Wanted: the core for a relay coil, 24,000 a year. It must carry the flux and hold the magnet together.

Measure from the yoke's top face, on the coil's axis. Below this face lie the yoke, 3 mm thick, and a 1 mm steel plate, both with a 5 mm hole. Under the plate there is 0.8 mm of free height. Above the face stands the coil's bobbin, 24.1 mm long with a 9.06 mm bore at its narrowest; the core has to keep it on.

The armature's underside lies at 25.6 mm when shut, resting on the yoke and on a 0.05 mm adhesive film, 9 mm across, that is stuck to the core. Both must touch within hundredths of a millimetre. Rivet heads on the armature come within 5.9 mm of the axis.

Shut, the core holds the armature against 0.41 N m of spring torque about an edge 14.5 mm from the axis. The coil may reach 125 °C.

The pull needed at the pole is 0.41 / 0.0145 = 28 N. On a pole 10 mm across that takes about 0.95 T, and the 9 mm shaft then carries 1.2 T, which soft steel does without saturating.

A round part with a thin tail and a wider head suits cold heading, which wastes almost no steel at 24,000 a year. C10C is soft enough to head, to rivet and to magnetise easily. Nickel plating protects it.

The pole overhangs the shaft by 0.5 mm and so traps the bobbin. It leaves 0.3 mm of end play, so the core's shoulder always seats on the yoke and never hangs on plastic. The pole clears the armature's rivet heads by 0.9 mm.

Heading can't hold the length within hundredths, so the pole is ground to 25.55 mm from the shoulder; the film makes up the rest. The tail is made 4.8 mm across and 5.6 mm long, so that it passes through the 5 mm holes in yoke and plate. It is riveted by an orbital tool, which fills the holes and leaves the ground length alone. Its head is 0.7 mm thick and fits the 0.8 mm below.

The part in FreeCAD (millimetres):

```python
"""Relay core, drawn as riveted. With staked = False it has the straight tail that it is made with; stock is what the pole keeps for grinding.

z runs up the coil's axis, and the yoke's top face lies at z = 6.4."""

import FreeCAD as App
import Part
from FreeCAD import Vector

FOOT_Z = 2.4
FOOT_SHEET = 1
YOKE_SHEET = 3
YOKE_Z = FOOT_Z + FOOT_SHEET
POLE_Z = 32
CORE, CORE_TAIL, CORE_RIVET, POLE = 9, 5, (6.5, 0.7), (10, 1.2)
RESIDUAL = 0.05
BOBBIN_PLAY = 0.3  # under the pole, so that the core's shoulder always seats on the yoke
BOBBIN_Z = (YOKE_Z + YOKE_SHEET, POLE_Z - POLE[1] - BOBBIN_PLAY)
STAKE_PLAY = 0.2  # across the tail, which goes in with play and fills its holes when riveted


def turn(*points):
    """Revolves an outline of (radius, z) about z."""
    return outline(*points).revolve(Vector(0, 0, 0), Vector(0, 0, 1), 360)


def outline(*points):
    corners = [Vector(r, 0, z) for r, z in points]
    return Part.Face(Part.makePolygon(corners + corners[:1]))


def core_profile(staked=True, stock=0):
    low, high, face = BOBBIN_Z[0], POLE_Z - POLE[1], POLE_Z - RESIDUAL + stock
    tail, head, thick = CORE_TAIL / 2, CORE_RIVET[0] / 2, CORE_RIVET[1]
    slim = tail - STAKE_PLAY / 2
    tip = low - ((low - FOOT_Z) * tail ** 2 + thick * head ** 2) / slim ** 2
    end = [(0, FOOT_Z - thick), (head, FOOT_Z - thick), (head, FOOT_Z), (tail, FOOT_Z), (tail, low)] if staked else [(0, tip), (slim, tip), (slim, low)]
    return [*end, (CORE / 2, low), (CORE / 2, high), (POLE[0] / 2, high), (POLE[0] / 2, face), (0, face)]


staked = True
stock = 0

# its tail is riveted under the foot, the 1 mm plate, by an orbital tool, which leaves the ground length as it is
core = turn(*core_profile(staked, stock))

result = core
Part.show(result)
```
